Plain wheel that presses the lower run of a model's track onto the ground. Datum: outer face of the fixed sleeve inboard of the wheel; distances run outboard.

- Axle: fixed, aluminium, 5 mm.
- A retaining clip, 9 mm across, sits at 16.2 mm.
- The track's inner surface must lie 15.5 mm from the axle's centre.
- A row of horns on the track passes between 0.4 and 3.6 mm, reaching in to 12 mm from the centre. The wheel must leave them free, and its side has to stop them from drifting outboard.
- Load: a share of 6 N in running, 18 N in a knock.
- Speed: about 200 rpm.
- Snow, grit and carpet fluff get in.
- 120 a year, at low cost.

Load and speed are low enough to do without a bearing. Over a 5 x 15.8 mm bore, 18 N gives only 0.23 MPa, so PETG can run straight on the aluminium with 0.3 mm of play, and there is no race for grit to jam.

The rim is 31 mm across and 12 mm wide, and starts at 4 mm. That leaves 0.4 mm to the horns, and the rim's edge stops them. Only an 8 mm neck continues inboard, to 0.2 mm from the sleeve, so the horns pass round it freely. The outer face stands 0.2 mm short of the clip.

To save plastic, the rim is 1 mm thick, with five 1 mm spokes and a 0.8 mm disc on the outer face. The disc closes that side and gives the print a flat base, from which rim, spokes and hub rise without support.

The model, in build123d:

```python
"""Road wheel. Origin on the axle's centre line at the rim's inboard edge, 4 mm outboard of the sleeve's face; z points outboard.

GUIDE_Y, WHEEL_Y and STANDOFF_Y count from the middle of the model; the sleeve's face is at STANDOFF_Y.
"""

from build123d import *

RUN = 0.3
LEAD = 0.4
PITCH_R = 16
WEB = 1
GUIDE_Y = 45
GUIDE_D = 3.2
GUIDE_PLAY = 0.4
WHEEL_R, WHEEL_W, WHEEL_Y = PITCH_R - WEB / 2, 12, GUIDE_Y + GUIDE_D / 2 + GUIDE_PLAY
RIM_T, DISC_T, SPOKES, SPOKE_T, SPOKE_INSET = 1, 0.8, 5, 1, 2
ROAD_HUB_D = 8
STANDOFF_Y = GUIDE_Y - GUIDE_D / 2 - GUIDE_PLAY
AXLE_D = 5
END_PLAY = 0.2
UP = (Align.CENTER, Align.CENTER, Align.MIN)
DOWN = (Align.CENTER, Align.CENTER, Align.MAX)
CUT = Mode.SUBTRACT


def bore(diameter, depth):
    """A hole down from the present locations, with its lead-in."""
    Cylinder(diameter / 2, depth, align=DOWN, mode=CUT)
    Cone(diameter / 2, diameter / 2 + LEAD, LEAD, align=DOWN, mode=CUT)


def wheel_blank(hub_d):
    """Rim, spokes and hub, with the disc at the outer face."""
    with BuildPart() as wheel:
        with BuildSketch():
            Circle(WHEEL_R)
            Circle(WHEEL_R - RIM_T, mode=CUT)
        extrude(amount=WHEEL_W)
        with BuildSketch(Plane.XY.offset(SPOKE_INSET)), PolarLocations((WHEEL_R - RIM_T / 2 + hub_d / 2 - SPOKE_T) / 2, SPOKES, 90 + 180 / SPOKES):
            Rectangle(WHEEL_R - RIM_T / 2 - hub_d / 2 + SPOKE_T, SPOKE_T)
        extrude(amount=WHEEL_W - SPOKE_INSET)
        Cylinder(hub_d / 2, WHEEL_W, align=UP)
        with Locations((0, 0, WHEEL_W)):
            Cylinder(WHEEL_R, DISC_T, align=DOWN)
    return wheel.part


neck = WHEEL_Y - STANDOFF_Y - END_PLAY  # keeps the way of the guide horns open
with BuildPart() as wheel:
    add(wheel_blank(ROAD_HUB_D))
    Cylinder(ROAD_HUB_D / 2, neck, align=DOWN)
    with Locations(Pos(0, 0, -neck) * Rot(180, 0, 0)):
        bore(AXLE_D + RUN, neck + WHEEL_W)

result = wheel.part
```
